- The foot of a robot arm, between a machined seat and the first joint.
- Datum: the seat's face and the arm's vertical axis.
- Seat: 188 mm across, four M10 threads on a 168 mm circle at 45°, two 8 mm dowel holes on the same circle at 0° and 180°, cable hole of 40 mm.
- The joint's flange meets the foot 86 mm above the seat: flat face, 123 mm rim, 108 mm socket 3 mm deep, and a hole for a 4 mm dowel at radius 50 and 0°.
- A split clamp, 146 mm outside, draws the two together with 42 kN. Its lower lip is 3.7 mm thick with a 115.5 mm bore, and needs a ledge on the foot to pull on.
- Peak load: 420 N·m, bending or twisting.
- Loose cables need a turn of slack inside.
- 120 a year.

Everything here is round about one axis, so the foot is turned, from thick-walled 6061-T6 tube that saves boring out the middle. The spigot end is cut first.

The flange is 188 mm across and 14 mm thick. The body above it is 146 mm, so the 16 mm heads of the M10 screws clear the 2 mm fillet at its root by 1 mm. A 120 mm bore gives the cables room, and closes at 45° to 92 mm under the joint.

The clamp sets the top. A waist of 114 mm lets its lip in, and a rim of 123 mm, 4 mm high, takes the pull. The 42 kN shear that rim at 42,000 / (π × 114 × 4) = 29 MPa. The arm's 420 N·m bends the waist with only 5 MPa. A 107.9 mm spigot centres the joint, and a dowel in its end sets the angle.

The model, in build123d:

```python
"""Base foot."""

import math
from collections import namedtuple
from dataclasses import dataclass
from build123d import *

CLEARANCE = {3: 3.4, 4: 4.5, 5: 5.5, 6: 6.6, 8: 9, 10: 11, 12: 13.5}
CAP_HEAD = {3: (5.5, 2.5), 4: (7, 3), 5: (8.5, 4), 6: (10, 5), 8: (13, 6), 10: (16, 8), 12: (18, 10)}  # ISO 4762: head, key
SUNK_HEAD = 2.24  # ISO 10642: head over thread
PRESS = 0.02
PLAY = 0.1  # on the diameter of the large spigots
LEAD_IN = 0.5
SHOULDER_HEIGHT = 180
Seam = namedtuple("Seam", "outer spigot bore depth screw length inset count")
LARGE_SEAM = Seam(146, 136, 120, 11, 5, 12, 6.1, 10)
PIN_L, PIN_PROUD = 10, 3


class Coupling(namedtuple("Coupling", "outer rim waist spigot bore depth width screw length")):
    """A seam that comes apart, at each joint's output: two rims, piloted and pinned, that a split clamp wedges face to face. z runs from the foot's shoulder, 78 above the seat.

    The two screws pull with 6 kN each, which the flank turns into 42 kN along the axis. Peak bending takes 14.5 kN of that,
    and friction alone carries 660 N m, against a peak of 420.
    """

    lip = property(lambda c: c.width / 4)
    face = property(lambda c: c.width / 2)
    screw_x = property(lambda c: (c.outer + c.rim + CLAMP_ROOM) / 4)
    screw_y = property(lambda c: CLAMP_SPLIT / 2 + c.screw + 1)
    pocket = property(lambda c: CAP_HEAD[c.screw][0] + 1.5)

    def flank(self, d):
        """The point of the wedge's flank at that diameter."""
        return d, self.width - self.lip + (self.waist + CLAMP_ROOM - d) / 2 * math.tan(math.radians(CLAMP_FLANK))


CLAMP_FLANK = 20
CLAMP_ROOM = 1.5
CLAMP_SPLIT = 2
NECK_WEB = 5
LARGE_COUPLING = Coupling(146, 123, 114, 108, 92, 11, 16, 5, 20)
CASE_FLANGE, CLAMP_PILOT, RUNNING_GAP = 3, 1, 0.5
ROLLER_Z = CLAMP_PILOT - CASE_FLANGE  # outer face of the crossed-roller bearing
PRELOAD_GAP, BEARING_LIP = 2, 1.5  # behind the shaft's rear bearing, for a wave spring; the shoulders of both its seats
SKIRT = 3
CASE_CORD = 1.5  # of the O-ring round the gear case
GEAR_RELIEF = 1
MOTOR_THREAD = 6
SEAL_W = 3.5
TUBE_SEAL_W = 4
DOWEL = 4
CLIP_LAND = 2
REAR_PILOT = 2.5
BRAKE_PILOT = 1.5
READER_GAP = 0.5
TAIL_W = 4
BOARD_T = 1.6
BOARD_GAP = 3
HIGH_PILLAR = 10
Plug = namedtuple("Plug", "name pitch mouth reach axis height hole core")
HEAVY_PLUG = Plug("Mega-Fit", 5.7, 14, 27, 4, 10, 1.8, 2.6)  # 23 A a contact, cores to 4 mm2; the bus has two of 2.5 mm2 a pole
Bearing = namedtuple("Bearing", "name bore outside width seal clip spring clip_room")
WIDE_BEARING = Bearing("6805", 25, 37, 7, (28, 35), (22, 1.2), (0.45, 3.2, 85), 34)


@dataclass(frozen=True)
class Joint:
    """One size of joint. z runs from the housing's face to the cap, x along the neck."""

    name: str
    housing: str
    barrel: float
    length: float
    slant: float  # of the cap's seam
    cap_round: float
    neck_z: float
    neck_length: float
    neck_blend: float
    neck: tuple  # a seam or a coupling
    output: Coupling
    clamp: float  # thickness of the clamp ring
    roller: tuple  # crossed-roller bearing: name, bore, outside, width
    case: float  # the gear case's pilot in the housing
    ledge: float  # where its bearing ring stands on the housing
    screw: int  # case and ring gear
    count: int  # of the screws in case and output flange
    case_circle: float
    gear: tuple  # size, ratio, ring's outside, width, bolt circle, lip
    cup: tuple  # outside, length, boss, its bore, bolt circle, screw, count
    hub_z: float  # the face that the cup is bolted to
    bearing: Bearing
    tube: tuple  # outside, bore
    tail: tuple  # its bearing: name, outside
    motor: tuple  # stator's outside, bore, length, rotor's bore
    lead: float  # outside of one phase lead, of 3.3 mm2
    lead_rise: float  # radius at which the phase leads pass the board
    can: float
    can_circle: float
    brake: tuple  # outside, height
    board: float
    bridge: tuple  # the transistors' patch on the board: inner radius, length, width
    plugs: tuple  # at the shaft, at the neck, of the motor
    lengths: tuple  # of the screws for case, ring gear, cup, output flange, brake and motor case
    rating: tuple  # watts, motor's N m, brake's N m, continuous and peak N m at the output
    grams: tuple  # stator, rotor, ring gear, cup, wave generator, crossed-roller bearing, brake

    out = property(lambda j: CASE_FLANGE + j.clamp + RUNNING_GAP + j.output.width)
    mouth = property(lambda j: j.barrel - 2)
    bearing_ring = property(lambda j: j.barrel - 2 * SKIRT)
    case_thread = property(lambda j: j.lengths[0] - j.clamp - CASE_FLANGE - j.ledge)
    ledge_end = property(lambda j: j.ledge + j.case_thread + j.screw + 1)
    roller_pitch = property(lambda j: (j.roller[1] + j.roller[2]) / 2)
    roller_end = property(lambda j: ROLLER_Z + j.roller[3])
    gear_room = property(lambda j: (j.roller_pitch + j.roller[2]) / 2)
    output_boss = property(lambda j: j.roller_pitch - 2)
    output_circle = property(lambda j: j.roller[1] - 16)
    groove = property(lambda j: j.case - 1.6 * CASE_CORD)
    groove_z = property(lambda j: j.ledge + 4)
    output_floor = property(lambda j: j.output.depth - j.out)
    hub_nose = property(lambda j: j.tube[0] + 10)
    cup_boss = property(lambda j: (j.cup[5] + 1) / 2)
    wall_z = property(lambda j: j.hub_z + j.cup[1])
    gear_z = property(lambda j: j.wall_z - j.gear[3])
    motor_circle = property(lambda j: (j.gear[2] + j.case - 1) / 2)
    flute_z = property(lambda j: j.gear_z + j.lengths[5] - MOTOR_THREAD)
    seal_z = property(lambda j: j.wall_z + GEAR_RELIEF)
    front_z = property(lambda j: j.seal_z + SEAL_W + 1)  # the fixed bearing
    wall_end = property(lambda j: j.front_z + j.bearing.width)
    stator_z = property(lambda j: j.wall_end + BEARING_LIP + RUNNING_GAP)
    can_end = property(lambda j: j.stator_z + j.motor[2] + 1 + REAR_PILOT)
    rear_z = property(lambda j: j.can_end - BEARING_LIP - PRELOAD_GAP)  # the floating bearing
    brake_z = property(lambda j: j.can_end + j.bearing.width)
    brake_end = property(lambda j: j.brake_z + j.brake[1])
    encoder = property(lambda j: j.bearing.bore + 13)
    reader_z = property(lambda j: j.brake_end + READER_GAP + BOARD_T)
    tail_z = property(lambda j: j.brake_end + 5.5)
    tube_end = property(lambda j: j.tail_z + TAIL_W + LEAD_IN)
    cover_z = property(lambda j: j.brake_z + BRAKE_PILOT)
    cover_end = property(lambda j: j.tail_z + 2.5)
    board_z = property(lambda j: j.cover_end + BOARD_GAP)
    board_top = property(lambda j: j.board_z + BOARD_T)
    cap_z = property(lambda j: j.board_top + HIGH_PILLAR)
    shaft_seat = property(lambda j: j.bearing.bore - 2)
    cam_z = property(lambda j: j.gear_z + 0.5)
    clip_z = property(lambda j: j.cam_z - j.bearing.clip[1] - 0.1)
    shaft_z = property(lambda j: j.clip_z - CLIP_LAND)
    nose_z = property(lambda j: j.shaft_z - RUNNING_GAP - TUBE_SEAL_W)
    tube_seal = property(lambda j: j.bearing.clip_room + 1)
    lead_radius = property(lambda j: j.motor[0] / 2 - 2 * j.lead)
    lead_hole = property(lambda j: 2.3 * j.lead)
    sleeve = property(lambda j: 3 * j.lead)
    brake_disc = property(lambda j: j.motor[0] - 8 * j.lead)
    neck_rise = property(lambda j: j.can / 2 + 4)
    shaft_pins = property(lambda j: j.tube[0] / 2 + 5.5 + j.plugs[0].reach)
    neck_pins = property(lambda j: j.neck_rise - 3 * j.plugs[1].core - j.plugs[1].reach)
    motor_pins = property(lambda j: j.lead_rise - 3 * j.lead - j.plugs[2].reach)
    shaft_signals = property(lambda j: j.tube[0] / 2 + 14)
    neck_signals = property(lambda j: j.board / 2 - 11)
    top_plugs = property(lambda j: j.board / 2 - 9)


LARGE = Joint("Large", "Large housing", barrel=150, length=170, slant=18, cap_round=13, neck_z=77.5, neck_length=81, neck_blend=0, neck=LARGE_SEAM, output=LARGE_COUPLING,
              clamp=5, roller=("RB8016", 80, 120, 16), case=124, ledge=20, screw=5, count=12, case_circle=133, gear=(32, 120, 110, 14, 100, 90), cup=(82, 42, 52, 26, 40, 8, 8), hub_z=18,
              bearing=WIDE_BEARING, tube=(17, 14), tail=("6703", 23), motor=(106, 64, 40, 36), lead=3, lead_rise=60, can=123, can_circle=114, brake=(104, 16),
              board=125, bridge=(20.5, 12, 37), plugs=(HEAVY_PLUG, HEAVY_PLUG, HEAVY_PLUG), lengths=(40, 22, 16, 25, 25, 30),
              rating=(1000, 3.3, 4.5, 280, 420), grams=(1340, 420, 430, 110, 360, 700, 780))
FOOT_D, FOOT_BORE, FOOT_PLATE, FOOT_CIRCLE, FOOT_DOWEL = 188, 120, 14, 168, 8
FOOT_HEIGHT = SHOULDER_HEIGHT - LARGE.neck_z - LARGE.out
HoleNote = namedtuple("HoleNote", "place d depth tap pitch tap_depth countersink ream")
HOLE_TABLE = []  # every drilled hole, as on a drawing


def outline(points, plane=Plane.XY):
    """A closed outline through (u, v) or (u, v, corner): a positive corner is a radius, a negative one a chamfer."""
    spots = [Vector(*p[:2]) for p in points]
    corners = []
    for k, (point, here) in enumerate(zip(points, spots)):
        size = point[2] if len(point) > 2 else 0
        back, on = (spots[k - 1] - here).normalized(), (spots[(k + 1) % len(spots)] - here).normalized()
        half = math.radians(back.get_angle(on)) / 2
        run = size / math.tan(half) if size > 0 else -size
        crest = here + (back + on).normalized() * (size / math.sin(half) - size) if size > 0 else None
        corners.append((here + back * run, crest, here + on * run))
    edges = []
    for (start, crest, end), following in zip(corners, corners[1:] + corners[:1]):
        if (end - start).length > 1e-6:
            edges.append(Edge.make_three_point_arc(start, crest, end) if crest is not None else Edge.make_line(start, end))
        if (following[0] - end).length > 1e-6:
            edges.append(Edge.make_line(end, following[0]))
    return plane * Face(Wire(edges))


def half_section(points):
    """The section of a turned piece, from (diameter, z[, corner])."""
    return outline([(d / 2, *rest) for d, *rest in points], Plane.XZ)


def bolt_circle(diameter, count, z, start=0, turn=Rot(0, 0, 0)):
    return [Rot(0, 0, start + 360 * k / count) * Pos(diameter / 2, 0, z) * turn for k in range(count)]


def end_pin(seam, frame=Pos(0, 0, 0)):
    """The dowel in a spigot's end, which clocks it in an output flange."""
    return frame * Pos((seam.spigot + seam.bore) / 4, 0, seam.depth - RUNNING_GAP)


def end_pin_d(seam):
    return min(seam.screw, DOWEL)


def cut_holes(places, d, depth, tap=0, pitch=0, tap_depth=0, countersink=0, ream=False):
    """Holes that run from each place along its -z, and end in the drill's point."""
    mouth = [(countersink + 0.4, 0.2), (d, (d - countersink) / 2)] if countersink else [(tap, 0.2), (tap, -tap_depth), (d, -tap_depth)] if tap else [(d, 0.2)]
    tool = Solid.revolve(half_section([(0, 0.2), *mouth, (d, -depth), (0, -depth - 0.3 * d)]), 360, Axis.Z)
    add([tool.moved(place) for place in places], mode=Mode.SUBTRACT)
    HOLE_TABLE.extend(HoleNote(place, d, depth, tap, pitch, tap_depth, countersink, ream) for place in places)


def clearance(places, size, wall, countersunk=False):
    cut_holes(places, CLEARANCE[size], wall + 0.5, countersink=SUNK_HEAD * size * countersunk)


def reamed(places, d, depth):
    cut_holes(places, d, depth, ream=True)


def spigot(seam, length=None):
    """Section points of a seam's spigot, or of a coupling's waist, rim and pilot, from the shoulder at z = 0."""
    length = length or seam.depth - RUNNING_GAP
    root = [(seam.spigot - PLAY, 0)]
    if isinstance(seam, Coupling):
        root = [(seam.waist, 0), (seam.waist, seam.lip), (seam.rim, seam.lip), (seam.rim, seam.face), (seam.spigot - PLAY, seam.face)]
    return [*root, (seam.spigot - PLAY, length, -LEAD_IN), (seam.bore, length)]


def ream_end_pin(seam, frame=Pos(0, 0, 0)):
    reamed([end_pin(seam, frame)], end_pin_d(seam) - PRESS, PIN_L - PIN_PROUD + 1)


def foot_places(z):
    return bolt_circle(FOOT_CIRCLE, 4, z, 45)


def foot_dowels(z):
    return bolt_circle(FOOT_CIRCLE, 2, z)


seam, web = LARGE_COUPLING, FOOT_HEIGHT - NECK_WEB
with BuildPart() as foot:
    revolve(half_section([(FOOT_BORE, 0, -1), (FOOT_D, 0, -LEAD_IN), (FOOT_D, FOOT_PLATE, -1.5), (seam.outer, FOOT_PLATE, 2), (seam.outer, FOOT_HEIGHT),
                          *[(d, z + FOOT_HEIGHT, *rest) for d, z, *rest in spigot(seam)], (seam.bore, web), (FOOT_BORE, web - (FOOT_BORE - seam.bore) / 2)]), Axis.Z)
    clearance(foot_places(FOOT_PLATE), 10, FOOT_PLATE)
    reamed(foot_dowels(FOOT_PLATE), FOOT_DOWEL - PRESS, FOOT_PLATE + 2)
    ream_end_pin(seam, Pos(0, 0, FOOT_HEIGHT))

result = foot.part
```
